Two of these hold a foam hull down on the frame of a toy quadcopter, one on each side. The customer takes the hull off for repairs with a small screwdriver.

- Datum: the frame's top face, midway between two screws that stand 40.9 mm apart.
- The screws are 1.4 mm tapping screws. They come up through the frame, and their tips end 4.0 above it.
- The foam floor lies on the frame, 3 mm thick, with a 2.8 mm hole round each screw. There is no floor midway between them.
- Beside the line of screws, the frame's beam stands 4.6 mm away on one side and the foam wall 2.9 mm on the other.
- When the craft is lifted by its hull, the rest hangs from the two plates: about 0.8 N.
- The foam must not be crushed, however hard the screws are driven.
- 100,000 a year.

Screws alone would pull into the foam without a stop. So each screw gets a boss that passes through the floor and stands on the frame. The plate's underside lies 2.6 above the frame, and the 3 mm foam is squeezed by 0.4 and no more.

The bosses are 3.2 in diameter and 4.6 high, with a 1.15 pilot for the 1.4 screw. That covers the full 4.0 of thread and leaves a wall of 1 mm. In their 2.8 holes they are tight, so the plates stay with the hull when it comes off.

Round ends of 5.6 spread the pressure and clear both the beam and the foam wall. A bar 2 wide and 1 thick joins them, and keeps a boss from turning with its screw. ABS, injection moulded in a plain two-part mould, is strong enough for 0.8 N.

CAD program (build123d, mm):

```python
"""Clamp plate. Origin between the feet of its bosses, which stand on the centre frame; the plate squeezes the foam."""

import math
from build123d import *

ROTOR_XY = 83                         # rotor shafts and ring centres, from both centre planes
ROTORS = [("front left", -1, -1, -1, 139), ("rear left", 1, -1, 1, 42),
          ("rear right", 1, 1, -1, -39), ("front right", -1, 1, 1, 50)]
HULL_FLOOR = 3
ROOT_SCREW_R, ROOT_SCREW_SIDE = 33.3, 4.4
BOSS_D = 3.2
CLAMP_END_D, CLAMP_WIDTH, CLAMP_THICK, CLAMP_BOSS, FOAM_SQUEEZE = 5.6, 2, 1, 4.6, 0.4
CLAMP_Z = HULL_FLOOR - FOAM_SQUEEZE
HULL_SCREW = (1.4, 10, 2.7, 1.15)
PILOTS = {1.4: 1.15, 1.2: 1}
UP = (Align.CENTER, Align.CENTER, Align.MIN)
RING_CENTRES = [(sx * ROTOR_XY, sy * ROTOR_XY) for _, sx, sy, _, _ in ROTORS]
ARM_ANGLES = [math.degrees(math.atan2(y, x)) for x, y in RING_CENTRES]
ROOT_HOLES = [(ROOT_SCREW_R, side * ROOT_SCREW_SIDE) for side in (1, -1)]
SOCKET_SCREWS = [tuple((Rot(0, 0, a) * Pos(x, y)).position)[:2] for a in ARM_ANGLES for x, y in ROOT_HOLES]
HULL_SCREWS = [(x, y) for x, y in SOCKET_SCREWS if abs(x) < abs(y)]      # through root and frame into the clamp plates
CLAMP_X, CLAMP_Y = map(abs, HULL_SCREWS[0])

with BuildPart() as plate:
    with BuildSketch(Plane.XY.offset(CLAMP_Z)):
        Rectangle(2 * CLAMP_X, CLAMP_WIDTH)
        with GridLocations(2 * CLAMP_X, 0, 2, 1):
            Circle(CLAMP_END_D / 2)
    extrude(amount=CLAMP_THICK)
    with BuildSketch(Plane.XY.offset(CLAMP_Z)):
        with GridLocations(2 * CLAMP_X, 0, 2, 1):
            Circle(BOSS_D / 2)
    extrude(amount=-CLAMP_Z, taper=1)
    with GridLocations(2 * CLAMP_X, 0, 2, 1):
        with Locations((0, 0, CLAMP_Z)):
            Cylinder(BOSS_D / 2, CLAMP_BOSS - CLAMP_Z, align=UP)
        Cylinder(PILOTS[HULL_SCREW[0]] / 2, CLAMP_BOSS, align=UP, mode=Mode.SUBTRACT)

result = plate.part
```
